People lift a pool robot, full of water, by a grip across its nose: 200 N, straight up or up and forward, with wet hands. This part is the visible front half of that grip; a back half closes it. Measured from the middle of the lower screw pair, four 4.2 mm thread-forming screws come from behind at ±111 mm, and at ±107 mm and 16 higher, where the robot's seats stand 18 mm further back. They pass through 2.5 mm of robot shell and 2.5 mm of the back half. The joint with the back half runs from 10 to 42 mm up in the middle, and from 18 below to 21 up near the ends. It leans back as it rises: from 24 to 3 mm ahead of the lower seats in the middle, and from 14 ahead to 17 behind near the ends. The robot's shell ends the grip at both sides, about 240 mm apart. It sees sun and chlorine; 30,000 a year.

A grip that must be stiff and smooth wants to be a closed tube, which plain injection moulding can't make in one piece. So this half is an open shell whose rim is welded to the back half. It is injection moulded in ASA, which keeps its colour and toughness in the sun, and the mould opens toward the front, so the hand meets no parting line on the face.

The face bulges about 13 mm and is 32 mm high in the middle, which fills the palm. Walls are about 2.5 mm at the rim. They thin to about 1.6 mm on the upper slope of the face, and grow to nearly 4 mm along its lower front edge, where the face may sink as it cools.

The screws decide the ends. Four bosses run back through the shell until they press the back half's feet against the robot. A 19 mm screw then reaches 14 mm into each boss, with about 10 mm of full thread. Its share of the lift is 50 N across it, but the hand also pulls about 27 mm ahead of the lower seats. With half the lift on the upper seats, 18 mm further back, that makes 200 × 27 + 100 × 18 = 7200 N·mm. The screw pairs take it over their 16 mm of height: 450 N, or about 225 N of pull on each lower screw. On 10 mm of thread, 4.2 mm across, that is 1.7 MPa in shear, where ASA bears over 20, so the threads hold, and the weld isn't asked to hold the robot. That weld is ultrasonic. A flat rim would touch the back half over its full 2 mm of width, and melt late and in patches. So a ridge about 0.5 mm high runs along the rim's upper and lower edges, and melts into the seam. It lies 1 mm in, on the middle of the back half's rim, and points straight back, so the mould still opens. The ends stop 0.4 mm short of the shell, so tolerances don't jam them.

The model, in build123d:

```python
"""The front half of the grip, in the robot's coordinates: the front is toward -y, +x is the robot's left and z is up. The brief's datum, the middle of the lower screw pair, lies at (0, 9, 230) on the robot's seats."""

from functools import cache
from math import radians, tan
from build123d import *

WALL = 2.5
RIB_DRAFT = 0.6
SEAM = 0.4
PILOT_D = 3.4
BOSS_D = 8.6
WRAP_Z, WRAP_STEP = 80, 35
WRAP_ROWS = [
    [(34, -49), (93, -41), (137, -33), (154, -9), (170, 40), (182, 100), (183, 171), (176, 242), (165, 313), (117, 349), (41, 360)],
    [(38, -43), (97, -38), (140, -30), (155, -7), (171, 39), (181, 100), (181, 171), (174, 243), (168, 315), (121, 352), (43, 362)],
    [(41, -37), (102, -32), (141, -26), (156, -5), (170, 39), (179, 99), (177, 172), (170, 244), (169, 317), (123, 353), (44, 362)],
    [(43, -30), (104, -24), (141, -22), (155, -1), (165, 42), (171, 99), (168, 172), (163, 244), (161, 313), (120, 348), (44, 357)],
    [(44, -21), (101, -15), (135, -14), (147, 7), (155, 47), (161, 102), (156, 171), (149, 242), (146, 305), (111, 335), (43, 344)],
    [(43, -6), (89, -2), (118, 3), (128, 23), (140, 57), (146, 105), (138, 171), (127, 236), (120, 289), (93, 311), (39, 319)],
    [(37, 22), (68, 24), (87, 31), (101, 47), (114, 73), (118, 112), (109, 169), (96, 223), (86, 260), (67, 276), (32, 283)],
]
SCOOP_Z, SCOOP_STEP = 105, 30
SCOOP_ROWS = [
    [(15, -49), (45, -49), (66, -49), (84, -52), (98, -60)],
    [(22, -34), (60, -33), (86, -32), (102, -38), (113, -54)],
    [(26, -21), (68, -20), (100, -18), (113, -27), (120, -48)],
    [(28, -4), (73, -2), (106, 0), (117, -17), (122, -39)],
    [(29, 13), (77, 16), (112, 18), (123, -3), (127, -29)],
    [(30, 37), (79, 43), (119, 43), (131, 22), (134, -9)],
    [(30, 59), (81, 67), (124, 68), (138, 46), (143, 14)],
]
HANDLE_ROWS = [(0, -15, 240, 6, 272, 13), (30, -14, 239.5, 6, 271.5, 13), (58, -12, 237, 7, 269.5, 13), (82, -9, 232.5, 10, 266, 13),
               (100, -7, 226, 15, 261, 13), (113, -6, 219, 20, 256, 13), (124, -5, 212.5, 26, 251, 12), (136, -3, 205, 34, 245, 11)]
HANDLE_BACK, HANDLE_SCREWS, HANDLE_PILOTS = 7, [(107, 246), (111, 230)], (24, 19)
HANDLE_GATE = (6, 272.1)
RIDGE_IN, RIDGE_W, RIDGE_H = 1, 1, 0.6  # from the rim's edge and across, both measured upright, and rearward; square to the leaning rim it is about 0.5 high


def slope(angle):
    return tan(radians(angle))


def both_sides(points):
    """A run of (x, ...) points on the left, led in by its mirror image."""
    return [(-p[0], *p[1:]) for p in reversed(points) if p[0]] + list(points)


def slab(x0, x1, y0, y1, z0, z1):
    return Solid.make_box(abs(x1 - x0), abs(y1 - y0), abs(z1 - z0), Plane((min(x0, x1), min(y0, y1), min(z0, z1))))


def peg(start, end, d, draft=RIB_DRAFT):
    """A round boss or core pin, d across at its start and narrowing by its draft."""
    way = Vector(end) - Vector(start)
    plane = Plane(origin=start, z_dir=way)
    if not draft:
        return Solid.make_cylinder(d / 2, way.length, plane)
    return Solid.make_cone(d / 2, d / 2 - way.length * slope(draft), way.length, plane)


def blend(controls, t, closed=False):
    """A point of the smooth curve that a row of control points spans; t counts them from 0."""
    count = len(controls)
    k = int(t // 1) if closed else min(max(int(t), 0), count - 2)
    if closed:
        near = [controls[(k + i) % count] for i in (-1, 0, 1, 2)]
    else:
        past = lambda end, before: [2 * a - b for a, b in zip(end, before)]
        near = [past(*controls[:2]), *controls, past(controls[-1], controls[-2])][k:k + 4]
    f = t - k
    weights = ((1 - f) ** 3, 3 * f ** 3 - 6 * f * f + 4, -3 * f ** 3 + 3 * f * f + 3 * f + 1, f ** 3)
    return tuple(sum(w * p[i] for w, p in zip(weights, near)) / 6 for i in range(len(near[0])))


@cache
def wrap_level(z):
    return both_sides([blend(column, (z - WRAP_Z) / WRAP_STEP) for column in zip(*WRAP_ROWS)])


@cache
def scoop_level(z):
    return both_sides([blend(column, (z - SCOOP_Z) / SCOOP_STEP) for column in zip(*SCOOP_ROWS)])


def skin_point(level, station, z, inset):
    """A point of a level section, inset square to the skin. Station 0 is the middle of the front."""
    at = lambda s, h: Vector(*blend(level(h), s + len(level(h)) / 2 - 0.5, level is wrap_level), h)
    spot = at(station, z)
    normal = (at(station + 0.01, z) - spot).cross(at(station, z + 0.1) - spot).normalized()
    return spot - Vector(normal.X, normal.Y, 0) * (inset / (normal.X ** 2 + normal.Y ** 2))


def steps(first, last, count):
    return [first + (last - first) * k / count for k in range(count + 1)]


def fair_curve(points):
    return Edge.make_spline(points, parameters=list(range(len(points))))


def closed_by(curve, *points):
    ends = [curve.end_point(), *points, curve.start_point()]
    return Wire([curve, *(Edge.make_line(a, b) for a, b in zip(ends, ends[1:]))])


@cache
def scoop(inset):
    """The room that is scooped out of the nose, under the handle."""
    curves = [fair_curve([skin_point(scoop_level, s, z, inset) for s in steps(-4.5, 4.5, 27)]) for z in steps(106, 286, 8)]
    return Solid.make_loft([closed_by(c, *(Vector(p.X, -90, p.Z) for p in (c.end_point(), c.start_point()))) for c in curves])


def skin_y(x, z, inset=0):
    """How far back the scoop lies at that place."""
    low, high = 0, 4.5
    for _ in range(24):
        middle = (low + high) / 2
        low, high = (middle, high) if skin_point(scoop_level, middle, z, inset).X < abs(x) else (low, middle)
    return skin_point(scoop_level, low, z, inset).Y


@cache
def handle_body(side, inset=0):
    """The face (-1) or the back (1) of the handle, as a solid up to the joint between them."""
    sections = []
    for x, low_y, low_z, high_y, high_z, bulge in both_sides(HANDLE_ROWS):
        low, high = Vector(x, low_y, low_z), Vector(x, high_y, high_z)
        way = (high - low) / (high_z - low_z)
        low, high = low + way * inset, high - way * inset
        depth = Vector(0, side * ((bulge if side < 0 else HANDLE_BACK) - 1.2 * inset), 0)
        near, far = (low, high) if side < 0 else (high, low)
        along = far - near
        curve = Edge.make_bezier(near, near + depth * 1.05 + along * 0.015, near + depth * 1.15 + along * 0.12,
                                 near + depth * 1.3 + along * 0.55, far + depth * (0.5 if side < 0 else 0.9) - along * 0.03, far)
        past = Vector(0, -side * 1.5, 0)
        sections.append(closed_by(curve, far + past, near + past) if inset else closed_by(curve))
    return Solid.make_loft(sections)


def before_joint(back):
    """All that lies ahead of the joint between the handle and its back, set back by so much."""
    sections = []
    for x, low_y, low_z, high_y, high_z, _ in both_sides(HANDLE_ROWS):
        low, high = Vector(x, low_y + back, low_z), Vector(x, high_y + back, high_z)
        below, above = low + (low - high) * 1.6, high + (high - low) * 1.2
        sections.append(Wire.make_polygon([below, above, Vector(x, -120, above.Z), Vector(x, -120, below.Z)]))
    return Solid.make_loft(sections)


@cache
def handle_seats():
    """Where the handle's feet stand on the nose, two at each end."""
    return [(s * x, round(skin_y(x + 6, z - 4) - 1), z) for s in (-1, 1) for x, z in HANDLE_SCREWS]


def on_seat(seat, start, end, d, draft):
    """A peg along a handle screw, measured rearward from its seat."""
    x, y, z = seat
    return peg((x, y + start, z), (x, y + end, z), d, draft)


def handle_gate():
    y, z = HANDLE_GATE
    return slab(-5, 5, y - 1.8, y + 1.8, z - 1.2, z)


def weld_ridges():
    """Along the lower and the upper edge of the rim, for the ultrasonic weld to melt. They point rearward, so that the mould opens, and are rooted in the wall."""
    lower, upper = [], []
    for x, low_y, low_z, high_y, high_z, _ in both_sides(HANDLE_ROWS):
        low, high = Vector(x, low_y, low_z), Vector(x, high_y, high_z)
        way = (high - low) / (high_z - low_z)
        for sections, middle in ((lower, low + way * RIDGE_IN), (upper, high - way * RIDGE_IN)):
            root, half = middle - Vector(0, RIDGE_H / 2, 0), way * (0.75 * RIDGE_W)
            sections.append(Wire.make_polygon([root - half, middle + Vector(0, RIDGE_H, 0), root + half]))
    return [Solid.make_loft(lower), Solid.make_loft(upper)]


@cache
def cheeks():
    """The walls of the scoop, against which the handle ends."""
    return slab(-150, 150, -29, 45, 195, 283) - scoop(-SEAM)


with BuildPart() as handle:
    add(handle_body(-1))
    # ridges for the weld, whose ends are trimmed with the handle's
    add(weld_ridges())
    # screw bosses
    add([handle_body(-1, WALL) - [on_seat(seat, -WALL, -50, BOSS_D, -RIB_DRAFT) for seat in handle_seats()], cheeks()], mode=Mode.SUBTRACT)
    add(Compound([on_seat(seat, -WALL, -50, BOSS_D, -RIB_DRAFT) for seat in handle_seats()]) - before_joint(-1))
    add([on_seat(seat, 0, -deep, PILOT_D + 0.1, RIB_DRAFT) for seat, deep in zip(handle_seats(), 2 * HANDLE_PILOTS)], mode=Mode.SUBTRACT)
    add(handle_gate() & before_joint(-0.3))

result = handle.part
```
